The top of a toy shopping cart's basket must keep play food of 40 mm and up inside but on view, bear a hand of 30 N when shut, and later be opened and shut by a child; 60,000 are needed a year. From a pivot on the centre line, closed eyes with 5.6 mm bores, countersunk at the mouth, open 92.9 mm to each side and are 18.7 mm deep, and the basket's side rims pass 5.7 mm below the pivot, fall 10.7° toward the front wall 305 mm ahead, and have inner edges 95.8 mm from the centre line at the pivot and 88 mm at the front. Opened, it comes to rest on a 37 mm handle bar whose axis is 70 mm behind the pivot and 100 mm above it, and for sale a 2.5 mm strap ties its front edge to the front wall.

Seeing in and keeping 40 mm pieces in sets the holes: 21 of 30 mm and 12 smaller ovals. What remains is a thin plate that has to carry a hand. I arch it by 8 mm along its length, keep it at 1.8 mm, and run four ribs 3 mm deep between the rows of holes.

A 2.2 mm skirt along each side stands on the rim and fills the space under the arch. A cross rib near the front, 175.6 mm long, drops between the rims and centres the lid. Another joins the hinge ears.

The plate narrows to 183 mm at the rear to pass between the eyes. Each ear has a 5 mm pin, 12 mm long and pointed so that it finds its eye. A 3 mm hole near the front takes the strap.

Polypropylene, injection moulded through a wide gate at the rear edge, fills the thin plate.

The model, in FreeCAD:

```python
"""Lid."""

import FreeCAD as App
import Part
from FreeCAD import Vector
from math import cos, radians, sin, sqrt, tan

BOTTOM, FRONT_X, REAR_X = 153, -2, 277  # the basket's underside above the ground, and where that begins and ends along the cart
FRONT_LEAN, REAR_LEAN, FRONT_HIGH, REAR_HIGH = 9, 11.5, 160, 229
TIE_HOLE = 3
PIVOT, LID_SLOPE, LID_LONG, LID_TAIL, LID_THICK, CROWN = (280, 375), 11.65, 311, 24, 1.8, 8
LID_HALF, LID_BELLY, LID_WAIST, LID_SHOULDER, LID_WAVE = 94.5, (180, 98), 91.5, 80, 6
LID_HOLE_D, LID_OVAL, LID_PITCH, LID_MIDDLE, LID_TIE = 30, (25, 16), (43, 64), 145, 297
EAR_D, EAR_THICK, EAR_Y = 12, 2.4, 92.5
SKIRT = 2.2  # it stands on the rims, and leaves no gap under the arch
LID_RIB, LID_RIB_Y, LID_RIB_DEEP = 1.3, (19.5, 44.5), 3
CROSS_RIB, CROSS_RIB_DEEP, CROSS_RIBS = 1.7, 7, [(-292, 175.6), (2.5, 181)]  # each by its place and length
RIB_DRAFT, RIB_HIGH = 0.55, CROWN + 1 + CROSS_RIB_DEEP
RIB_NARROWS = RIB_HIGH * tan(radians(RIB_DRAFT))  # on each side, over the whole height
PIN_D = 5
PIN_LONG = 12
LID_PLACE = App.Placement(Vector(PIVOT[0], 0, PIVOT[1]), App.Rotation(Vector(0, 1, 0), -LID_SLOPE))


def reach(start, angle, along):
    """The point so far along a slanted line in side view."""
    return start[0] + along * cos(radians(angle)), start[1] + along * sin(radians(angle))


def front(up):
    return reach((FRONT_X, BOTTOM), 90 + FRONT_LEAN, up)


def rear(up):
    return reach((REAR_X, BOTTOM), 90 - REAR_LEAN, up)


def outline(corners, inset=0, up=0):
    """A polygon from (x, y, corner radius), anticlockwise."""
    points = [Vector(x, y, up) for x, y, _ in corners]
    arcs = []
    for i, (_, _, radius) in enumerate(corners):
        point = points[i]
        before = (point - points[i - 1]).normalize()
        after = (points[(i + 1) % len(points)] - point).normalize()
        side = 1 if before.cross(after).z > 0 else -1  # -1 at a hollow corner
        trim = radius * tan(before.getAngle(after) / 2)
        start, end = point - before * trim, point + after * trim
        centre = start + Vector(0, 0, 1).cross(before) * (side * radius)
        arcs.append([centre + (p - centre).normalize() * (radius - side * inset) for p in (start, point, end)])
    edges = []
    for i, arc in enumerate(arcs):
        edges.append(Part.LineSegment(arcs[i - 1][2], arc[0]).toShape())
        edges.append(Part.Arc(*arc).toShape())
    return Part.Wire(edges)


def crowned(rise):
    """All that lies under the lid's arch, so far above the middle of its plate; the arch spans from the front edge to the pivot."""
    radius = LID_LONG**2 / (8 * CROWN)
    middle, y = -LID_LONG / 2, -2 * LID_HALF
    end_z = CROWN - radius + sqrt((radius + rise) ** 2 - LID_LONG**2)
    left, right = Vector(middle - LID_LONG, y, end_z), Vector(middle + LID_LONG, y, end_z)
    arch = Part.Arc(left, Vector(middle, y, CROWN + rise), right).toShape()
    below = Part.makePolygon([right, Vector(right.x, y, -LID_LONG / 2), Vector(left.x, y, -LID_LONG / 2), left])
    return Part.Face(Part.Wire([arch] + below.Edges)).extrude(Vector(0, 4 * LID_HALF, 0))


def lid_plan(inset=0, up=0):
    """The lid from above: a wavy front edge, sides that spread with the rims, and a waist between the eyes."""
    side = [(-LID_LONG, 0, 60), (LID_WAVE - LID_LONG, LID_HALF / 2, 120), (-LID_LONG - 2, LID_HALF, 12), (-LID_BELLY[0], LID_BELLY[1], 1000),
            (-LID_SHOULDER, LID_HALF, 20), (12 - LID_SHOULDER, LID_WAIST, 20), (LID_TAIL, LID_WAIST, 4)]
    return outline([(x, -y, r) for x, y, r in side] + side[:0:-1], inset, up)


def lid_block(low_inset, high_inset):
    """The lid's plan, drafted over the height of the ribs."""
    return Part.makeLoft([lid_plan(low_inset, -CROSS_RIB_DEEP), lid_plan(high_inset, CROWN + 1)], True, True)


def hanging(x, y, long, wide):
    """A rib that narrows downward from above the lid's arch."""
    a, b = long / 2, wide / 2
    rib = Part.makeWedge(
        RIB_NARROWS - a, -CROSS_RIB_DEEP, RIB_NARROWS - b, -b, -a,
        a - RIB_NARROWS, CROWN + 1, b - RIB_NARROWS, b, a,
    )
    return rib.rotated(Vector(0, 0, 0), Vector(1, 0, 0), 90).translated(Vector(x, y, 0))


def lid_skirts():
    """A skirt under each side edge of the lid, which stands on the rim of the frame."""
    (nose, _), (tail, _) = CROSS_RIBS
    # The inside narrows upward, so that the skirt narrows downward
    inside = lid_block(SKIRT + 0.1 - RIB_NARROWS, SKIRT + 0.1)
    between = hanging((nose + tail) / 2, 0, tail - nose + 4, 3 * LID_HALF)
    low, high = (LID_PLACE.inverse().multVec(xyz(corner)) for corner in (front(FRONT_HIGH), rear(REAR_HIGH)))
    along = high - low
    above_rims = Part.makeBox(3 * LID_LONG, 4 * LID_HALF, 4 * CROWN, Vector(-1.5 * LID_LONG, -2 * LID_HALF, 0))
    above_rims.Placement = App.Placement(low, App.Rotation(Vector(1, 0, 0), along))
    return lid_block(0.1 + RIB_NARROWS, 0.1).cut(inside).common(between).common(above_rims)


def lid_ribs():
    """Low ribs between the rows of holes; one cross rib joins the ears, and the other locates the nose between the rims."""
    (nose, _), (tail, _) = CROSS_RIBS
    under = crowned(-LID_THICK / 2 - LID_RIB_DEEP)
    ribs = [
        hanging((nose + tail) / 2, side * y, tail - nose, LID_RIB).cut(under)
        for y in LID_RIB_Y for side in (1, -1)
    ]
    for x, long in CROSS_RIBS:
        ribs.append(hanging(x, 0, CROSS_RIB, long))
    return lid_skirts().multiFuse(ribs).common(crowned(0))


def xyz(point, y=0):
    """A point of the side view in the cart."""
    return Vector(point[0], y, point[1])


holes = [
    Part.makeCylinder(LID_HOLE_D / 2, 10 * CROWN, Vector(-LID_MIDDLE + i * LID_PITCH[0], j * LID_PITCH[1], -5 * CROWN))
    for i in range(-3, 4) for j in (-1, 0, 1)
]
ovals = []
for i in range(6):
    for j in (-0.5, 0.5):
        centre = Vector(-LID_MIDDLE + (i - 2.5) * LID_PITCH[0], j * LID_PITCH[1], -5 * CROWN)
        oval = Part.Ellipse(centre, LID_OVAL[0] / 2, LID_OVAL[1] / 2).toShape()
        ovals.append(Part.Face(Part.Wire([oval])).extrude(Vector(0, 0, 10 * CROWN)))
tie_hole = Part.makeCylinder(TIE_HOLE / 2, 10 * CROWN, Vector(-LID_TIE, 0, -5 * CROWN))

lid = (
    Part.Face(lid_plan(up=-4 * CROWN))
    .extrude(Vector(0, 0, 8 * CROWN))
    .common(crowned(LID_THICK / 2))
    .cut(crowned(-LID_THICK / 2))
    .cut(holes + ovals + [tie_hole])
    .fuse(lid_ribs())
    .removeSplitter()
)

# An ear at each rear corner
ear, pin, back, tip = EAR_D / 2, PIN_D / 2, EAR_Y - EAR_THICK, EAR_Y + PIN_LONG
profile = [(back, 0), (tip, 0), (tip, pin - 1.2), (tip - 2.5, pin), (EAR_Y, pin), (EAR_Y - 0.2, ear), (back + 0.2, ear), (back, 1.5), (back, 0)]
lug = Part.Face(Part.makePolygon([xyz(point) for point in profile])).revolve(Vector(0, 0, 0), Vector(1, 0, 0), 360)
rims = [e for e in lug.Edges if isinstance(e.Curve, Part.Circle) and abs(e.Curve.Radius - ear) < 0.001]
lug = lug.makeFillet(0.7, rims)
for turn in (90, -90):
    lid = lid.fuse(lug.rotated(Vector(0, 0, 0), Vector(0, 0, 1), turn))

result = lid
Part.show(result)
```
